A floor-standing robot arm needs a plate between its cast foot and a concrete floor.

Datum: the robot's vertical axis, x forward.
- Foot: 470 × 424 mm, with a flat tail 312 mm wide that rests on the plate back to x = −385. It is 26 mm thick under its screws' 3 mm washers. Eight M20 × 55 screws at (±202, ±180) and (±148, ±180).
- A 12 mm dowel at (205, 125) and a 12 mm diamond pin at (−100, −190) locate the foot. Both have 24 mm of shank to hold; above its shank the pin has a collar 14 mm across and 2 mm high, which must not lift the foot.
- Floor: eight M20 anchors, placed where a wrench reaches them beside the foot. The concrete is uneven, and the robot must stand level.
- Tipping moment up to 9,400 N m in any direction; total weight up to 850 kg.
- Floor space 950 × 850 mm.
- Coolant on the floor. 1,000 a year.

The plate has to spread a tipping moment, so its size comes from the anchors, and its length from the foot's tail too. At 800 × 740 mm they stand at (±310, ±325) and (±362, ±215), outside the foot. Tipping over a long edge, four anchors resist at 585 to 695 mm: 9,400 / 2.56 = 3.7 kN each, with the weight ignored.

M20 anchors commonly need 90 to 120 mm between them, or they may split the concrete. With four of them at (±362, ±272), nearer the long edges, the pull would be 3.5 kN each, but the two anchors of each pair would be only 74 mm apart. At (±362, ±215) they are 122 mm apart, and still clear of the foot and its tail.

Thickness comes from the foot's screws. They reach 55 − 29 = 26 mm into the plate, 1.3 times their diameter, and 31.75 mm S235 plate takes that with tapped through holes. It also holds both pins at full depth.

Plasma cuts the outline, with 10 mm corners. Its accuracy won't place a dowel, so both 12 mm holes are positioned on a milling machine and reamed. The diamond pin's hole has a seat 15 mm across and 2.1 mm deep that sinks its collar. Four M16 threads near the corners take jacking screws for levelling. These leave the plate standing on four points, so non-shrink grout must fill the whole gap under it, and set before the anchors are tightened. Tape under the screws' and pins' holes keeps the grout out. Rolled plate can bow by several millimetres a metre, and the foot's screws would bend the casting to it, so the plate is pressed flat to 0.5 mm under the foot before it is milled. The upper edge has a 1.5 mm chamfer, and the plate is painted, with its seats and threads masked.

The part in build123d (millimetres):

```python
"""Floor plate."""

import math
from typing import NamedTuple
from build123d import *

X, Y, Z = Vector(1, 0, 0), Vector(0, 1, 0), Vector(0, 0, 1)
STANDING = (Align.CENTER, Align.CENTER, Align.MIN)


class Holes(NamedTuple):
    """Holes that go in from a plane. kind: clear, tap or ream. A spot face or counterbore rises from the plane by above.
    fine: a thread's pitch, if it isn't the coarse one; duct: how far the tap drill goes on; point: the angle of the drill's point, where it is drawn."""
    name: str
    plane: Plane
    points: list
    d: float
    depth: float
    kind: str = "clear"
    spot: float = 0
    above: float = 0
    fine: float = 0
    duct: float = 0
    point: float = 180


class Seat(NamedTuple):
    """A round machined seat: its floor is the plane, and it is cut from so far above. cored: the diameter that is open before;
    fit: the depth over which it locates another part, behind a lead-in; ramp: the width of a 30 degree lead-in, where an O-ring enters."""
    name: str
    plane: Plane
    d: float
    above: float
    cored: float = 0
    fit: float = 0
    ramp: float = 0


class Pad(NamedTuple):
    """A flat machined face; with a corner radius it is a pocket."""
    name: str
    plane: Plane
    length: float
    width: float
    above: float
    corner: float = 0


class Gland(NamedTuple):
    """The groove of an O-ring of this bore, in a machined face."""
    name: str
    plane: Plane
    bore: float


def plane(origin, normal, x_dir=None):
    return Plane(origin, x_dir=x_dir or (Y if abs(normal.X) > 0.9 else X), z_dir=normal)


def corners(*points):
    return [(sx * x, sy * y) for x, y in points for sx in (1, -1) for sy in (1, -1)]


PITCH = {3: 0.5, 4: 0.7, 5: 0.8, 6: 1, 8: 1.25, 10: 1.5, 12: 1.75, 16: 2, 20: 2.5}
CLEAR = {3: 3.4, 4: 4.5, 5: 5.5, 6: 6.6, 8: 9, 10: 11, 12: 13.5, 16: 17.5, 20: 22}
LEAD_IN = 0.5
CORD, CORD_GROOVE = 2.5, (3.3, 1.95)  # O-rings, and their grooves' width and depth
PLATE_L, PLATE_W, PLATE_T, PLATE_CORNER, PLATE_CHAMFER = 800, 740, 31.75, 10, 1.5
PLATE_TOP = plane((0, 0, PLATE_T), Z)
FOOT_POINTS, DOWEL_POINTS, DOWEL_D = corners((202, 180), (148, 180)), [(205, 125), (-100, -190)], 12
PIN_SEAT = (3, 2.1)
ANCHOR_HOLES = Holes("anchor holes", PLATE_TOP, corners((310, 325), (362, 215)), CLEAR[20], PLATE_T)  # 122 apart in each pair, to spare the concrete
PLATE_HOLES = [ANCHOR_HOLES,
               Holes("levelling threads", PLATE_TOP, corners((365, 335)), 16, PLATE_T + 5, "tap"),
               Holes("base threads", PLATE_TOP, FOOT_POINTS, 20, PLATE_T + 6, "tap")]
PLATE_DOWELS = Holes("dowel holes", PLATE_TOP, DOWEL_POINTS, DOWEL_D, PLATE_T + 1, "ream")
PLATE_PIN_SEAT = Holes("collar seat", PLATE_TOP, DOWEL_POINTS[1:], DOWEL_D + PIN_SEAT[0], PIN_SEAT[1])


def revolved(points, at=Plane.XY, radius=0, mode=Mode.ADD):
    """Revolves an outline of (radius, z) about the plane's normal; radius rounds its corners off the axis."""
    with BuildSketch(Plane(at.origin, x_dir=at.x_dir, z_dir=-at.y_dir)) as outline:
        Polygon(*points, align=None)
        if radius:
            fillet(outline.vertices().filter_by(lambda v: v.X > 0), radius)
    return revolve(outline.sketch, Axis(at.origin, at.z_dir), mode=mode)


def filled(points):
    """Closes an outline of (radius, z) along the axis."""
    return [(0, points[0][1]), *points] + [(0, points[-1][1])] * (points[-1][0] > 0)


def rod(d, start, end, at=Plane.XY, mode=Mode.ADD):
    with Locations(at.offset(min(start, end))):
        Cylinder(d / 2, abs(end - start), align=STANDING, mode=mode)


def machine(*cuts):
    """Takes seats, pads, glands and holes out of the piece that is being built."""
    for cut in cuts:
        if isinstance(cut, Seat) and cut.fit:
            r, mouth = cut.d / 2, cut.d / 2 + (cut.ramp or LEAD_IN)
            revolved(filled([(r, 0), (r, cut.fit - (cut.ramp * math.sqrt(3) or LEAD_IN)), (mouth, cut.fit), (mouth, cut.above + LEAD_IN)]), cut.plane, mode=Mode.SUBTRACT)
        elif isinstance(cut, Seat):
            rod(cut.d, 0, cut.above, cut.plane, Mode.SUBTRACT)
        elif isinstance(cut, Gland):
            cord_groove(cut.bore, 0, -1, cut.plane)
        elif isinstance(cut, Pad):
            with BuildSketch(cut.plane) as face:
                RectangleRounded(cut.length, cut.width, cut.corner) if cut.corner else Rectangle(cut.length, cut.width)
            extrude(face.sketch, cut.above, mode=Mode.SUBTRACT)
        else:
            steps = [(cut.spot / 2, cut.above), (cut.spot / 2, 0)] * bool(cut.spot) + [(cut.d / 2, 0), (cut.d / 2, -cut.depth)]
            if cut.kind != "clear":
                core, beyond = drilled(cut)
                steps += [(core / 2, -cut.depth)] * (beyond > cut.depth) + [(core / 2, -beyond), (0, -beyond - point_length(core, cut.point))]
            with BuildPart(mode=Mode.PRIVATE) as hole:
                revolved(filled(steps))
            with Locations(*[cut.plane.location * Pos(*p) for p in cut.points]):
                add(hole.part, mode=Mode.SUBTRACT)


def point_length(d, angle=140):
    return d / 2 * math.tan(math.radians(90 - angle / 2))


def drilled(holes):
    """Diameter and depth of the drill that goes ahead of a tap or reamer."""
    if holes.kind == "tap":
        pitch = holes.fine or PITCH[holes.d]
        return round(holes.d - pitch + 0.01, 1), max(holes.depth + 2 * pitch, holes.duct)
    if holes.kind == "ream":
        return round(holes.d - (0.2 if holes.d < 13 else 0.5), 1), holes.depth + 2 * (holes.point == 180)
    return holes.d, holes.depth


def cord_groove(bore, z, way, at=Plane.XY):
    """The groove of an O-ring in a face at z, sunk that way."""
    r, (width, depth) = (bore + CORD) / 2, CORD_GROOVE
    revolved([(r - width / 2, z), (r + width / 2, z), (r + width / 2, z + way * depth), (r - width / 2, z + way * depth)], at, mode=Mode.SUBTRACT)


with BuildPart() as plate:
    with BuildSketch():
        RectangleRounded(PLATE_L, PLATE_W, PLATE_CORNER)
    extrude(amount=PLATE_T)
    chamfer(plate.edges().group_by(Axis.Z)[-1], PLATE_CHAMFER)
    machine(*PLATE_HOLES, PLATE_DOWELS, PLATE_PIN_SEAT)

result = plate.part
```
